On the front of a premium laboratory instrument, a coloured line runs round the lower panel that holds the screen. This part is that line below the door.

- Datum: the centre of the horizontal seam between door and lower housing, on the front face.
- It lies in a recess of the housing, 8 mm deep, reaching 349 mm to each side and 148 mm down, with 46 mm corner radii.
- The screen panel stands inside it, reaching 337 mm to each side and 128 mm down, with 34 mm corner radii.
- Both lower edges curve up towards the sides at a radius of 5,600 mm.
- The housing may come out 0.2% narrow.
- The line continues on the door, with a 2 mm gap at the seam.
- No fixing may show. It carries no load and is wiped with alcohol.
- 300 a year; looks come before price.

The recess and the screen panel leave a U-shaped channel, and the trim fills it as one piece, so no joint shows at the corners. It is cast in polyurethane and painted blue. At 300 a year, an injection tool for a part 695 mm wide would not pay.

The strip is about 10 mm wide at the sides and 19 mm along the bottom. It keeps 0.4 mm from the screen panel and from the recess's lower edge.

At the sides it leaves 1.4 mm to the housing. A housing 0.2% narrow loses 698 × 0.002 = 1.4 mm across its width, half of the 2.8 mm available, so the trim still drops in.

It is 5 mm thick and lies 3 mm below the surrounding faces. The visible edges along the strip are rounded 1.5 mm; those across its two ends, at the seam, stay square. Both ends stop 1 mm below the seam's centre, which gives half of the 2 mm gap.

CAD program (FreeCAD, mm):

```python
"""Chin trim."""

import math

import FreeCAD as App
import Part
from FreeCAD import Vector

CROWN = 2800
KEEL = 5600
SEAM = 2
RIM = (348, -148, 379, 46)
PANE = (337, -128, 364, 34)
LEDGE = 8
TRIM_T = 5
TRIM_PLAY = 0.4


def crowned(half, low, high, r, inset=0):
    """Flat sides, a crowned top and bottom, round corners."""
    half -= inset
    r -= inset
    arcs = []
    ends = []
    for centre, radius, up in ((high - CROWN, CROWN - inset, 1), (low + KEEL, KEEL - inset, -1)):
        # The corner's centre lies r inside both the side and the crown
        x = half - r
        y = centre + up * math.sqrt((radius - r) ** 2 - x ** 2)
        out = Vector(x, y - centre, 0).normalize()
        middle = Vector(x, y, 0) + (out + Vector(1, 0, 0)).normalize() * r
        corner = [Vector(half, y, 0), middle, Vector(0, centre, 0) + out * radius]
        # Anticlockwise: the top runs from right to left, the bottom from left to right
        first = [Vector(up * p.x, p.y, 0) for p in corner]
        last = [Vector(-up * p.x, p.y, 0) for p in reversed(corner)]
        arcs.append([
            Part.Arc(*first).toShape(),
            Part.Arc(first[2], Vector(0, centre + up * radius, 0), last[0]).toShape(),
            Part.Arc(*last).toShape(),
        ])
        ends.append(y)
    top, bottom = ends
    left = Part.LineSegment(Vector(-half, top, 0), Vector(-half, bottom, 0)).toShape()
    right = Part.LineSegment(Vector(half, bottom, 0), Vector(half, top, 0)).toShape()
    return Part.Face(Part.Wire(arcs[0] + [left] + arcs[1] + [right]))


def keep_half(shape, side):
    """Keeps what lies above (1) or below (-1) the door's lower edge."""
    y = min(side * SEAM / 2, side * 500)
    return shape.common(Part.makeBox(800, 500 - SEAM / 2, 110, Vector(-400, y, -100)))


side = -1

rim = crowned(*RIM, TRIM_PLAY).extrude(Vector(0, 0, TRIM_T))
pane = crowned(*PANE, -TRIM_PLAY).extrude(Vector(0, 0, TRIM_T))
part = rim.cut(pane).translated(Vector(0, 0, -LEDGE))
top = [e for e in part.Edges if e.CenterOfMass.z > TRIM_T - LEDGE - 0.01]
part = part.makeFillet(1.5, top)

result = keep_half(part, side)
Part.show(result)
```
